- Joins a drone's arm tube to the frame's fork, so that the arm can be locked open or folded by 120 degrees.
- Datum: midway between the two hinge pins; x runs out along the arm, z up.
- Upright 12 mm pins at y = +44 (pivot) and -44 (lock), in flanged bushes: 14 mm outside, flange 20 by 1 mm, one from above and one from below.
- Fork gap: 72.2 mm high. A web at x = -14.1 stops the open arm.
- Folded, the lock pin passes a hole 24 mm outward of the pivot. A fork web 10.1 mm from that hole's axis is the stop.
- Arm tube: 60 mm outside, 55 inside, its end at x = -4. It must never turn. Cables run through it.
- Load: 1,410 N upward at x = 810.
- Outdoors, wet. 240 a year.

The load puts 1.14 kN m into this piece, and the pins and tube must stay true to each other. I mill it from 7075 bar and ream the seats. The body is 70 mm high; with two 1 mm flanges it leaves 0.2 mm of play in the fork.

The ears have a 14 mm radius round the bush seats, so 7 mm of metal stands outside each. A lobe of 10 mm radius surrounds the folding hole and meets the web as the stop. That hole is 12.5 mm, to find the pin easily.

The tube is bonded 78 mm deep in an unslit 60.2 mm bore. Glue alone could let it turn, so a 9 mm fitted bolt crosses it at x = 60. The bolt lies level, because there its hole is on the neutral axis of the lift's bending. Flats 68 mm apart seat its head and nut, and leave 3.9 mm of wall. Behind the tube a 55 mm bore lets the cables through.

CAD program (build123d, mm):

```python
"""Arm sleeve. The tube is bonded in, and clocked by a fitted bolt that lies on its neutral axis.

The origin here lies 60 mm inward of the brief's datum: the hinge pins stand at x = 60.
"""

from collections import namedtuple
from build123d import *

LEAD_IN = 0.5  # chamfer of bores and shaft ends
BOND_PLAY = 0.2  # a bonded bore over its tube
FITTED_D = 9
HINGE_X = 60
HINGE_Y = 44
EAR_R = 14
STOW_LEVER = 24
STOW_D = 12.5
STOW_LOBE_R = 10
BUSH_OD = 14
COLLAR_D, COLLAR_FLATS, SLEEVE_H, SLEEVE_BACK, SLEEVE_END = 72, 68, 70, HINGE_X - EAR_R, 134
TUBE_SEAT_X = 56
SLEEVE_BOLT_X = 120
ARM_D = 60
ARM_WALL = 2.5
ARM_BORE = ARM_D - 2 * ARM_WALL


def facing(origin, normal):
    """The place of a screw or hole on the face with that outward normal."""
    return Location(Plane(origin, z_dir=normal))


def half_section(points):
    """The (radius, height) outline of a round piece, for revolve."""
    with BuildSketch(Plane.XZ) as section:
        Polygon(*points, align=None)
    return section.sketch


def bore_section(d, low, high, low_open=True):
    """A bore with its lead-ins, for revolve."""
    r = d / 2
    start = [(r + LEAD_IN, low), (r, low + LEAD_IN)] if low_open else [(r, low)]
    return half_section([(0, low), *start, (r, high - LEAD_IN), (r + LEAD_IN, high), (0, high)])


def bore(d, depth, through=False):
    """The room of a bore that goes down from z = 0."""
    with BuildPart() as room:
        revolve(bore_section(d, -depth, 0, through), Axis.Z)
    return room.part


Drilled = namedtuple("Drilled", "at normal d depth")


def flatted_circle(d, across):
    """A round boss with two flats, which face along the sketch's y."""
    with BuildSketch() as boss:
        Circle(d / 2)
        Rectangle(2 * d, across, mode=Mode.INTERSECT)
    return boss.sketch


SLEEVE_STOW_HOLE = (HINGE_X + STOW_LEVER, HINGE_Y)
SLEEVE_BOLT = Drilled((SLEEVE_BOLT_X, -COLLAR_FLATS / 2, 0), (0, -1, 0), FITTED_D, COLLAR_FLATS + 1)


def ear_outline():
    """The sleeve's two ears and their lobes; the one ahead of the pivot lies on the fork's web when the arm is folded."""
    with BuildSketch() as ears:
        with Locations((HINGE_X, 0)):
            SlotCenterToCenter(2 * HINGE_Y, 2 * EAR_R, rotation=90)
        with Locations(SLEEVE_STOW_HOLE, (SLEEVE_STOW_HOLE[0], -HINGE_Y)):
            Circle(STOW_LOBE_R)
        make_hull()
    return ears.sketch


def sleeve_collar():
    """Flat on top and below like the ears, and at the sides for the fitted bolt."""
    with BuildSketch() as collar:
        add(flatted_circle(COLLAR_D, SLEEVE_H))
        Rectangle(COLLAR_FLATS, COLLAR_D, mode=Mode.INTERSECT)
    return collar.sketch


with BuildPart() as sleeve:
    extrude(ear_outline(), SLEEVE_H / 2, both=True)
    extrude(Plane.YZ.offset(HINGE_X) * sleeve_collar(), SLEEVE_END - HINGE_X)
    with Locations(facing((SLEEVE_END, 0, 0), (1, 0, 0))):
        add(bore(ARM_D + BOND_PLAY, SLEEVE_END - TUBE_SEAT_X), mode=Mode.SUBTRACT)
    with Locations(facing((SLEEVE_BACK, 0, 0), (-1, 0, 0))):
        add(bore(ARM_BORE, TUBE_SEAT_X - SLEEVE_BACK), mode=Mode.SUBTRACT)
    with Locations((HINGE_X, HINGE_Y, SLEEVE_H / 2), (HINGE_X, -HINGE_Y, SLEEVE_H / 2)):
        add(bore(BUSH_OD, SLEEVE_H, through=True), mode=Mode.SUBTRACT)
    with Locations((*SLEEVE_STOW_HOLE, SLEEVE_H / 2)):
        add(bore(STOW_D, SLEEVE_H, through=True), mode=Mode.SUBTRACT)
    with Locations(facing(SLEEVE_BOLT.at, SLEEVE_BOLT.normal)):
        add(bore(FITTED_D, SLEEVE_BOLT.depth), mode=Mode.SUBTRACT)

result = sleeve.part
```
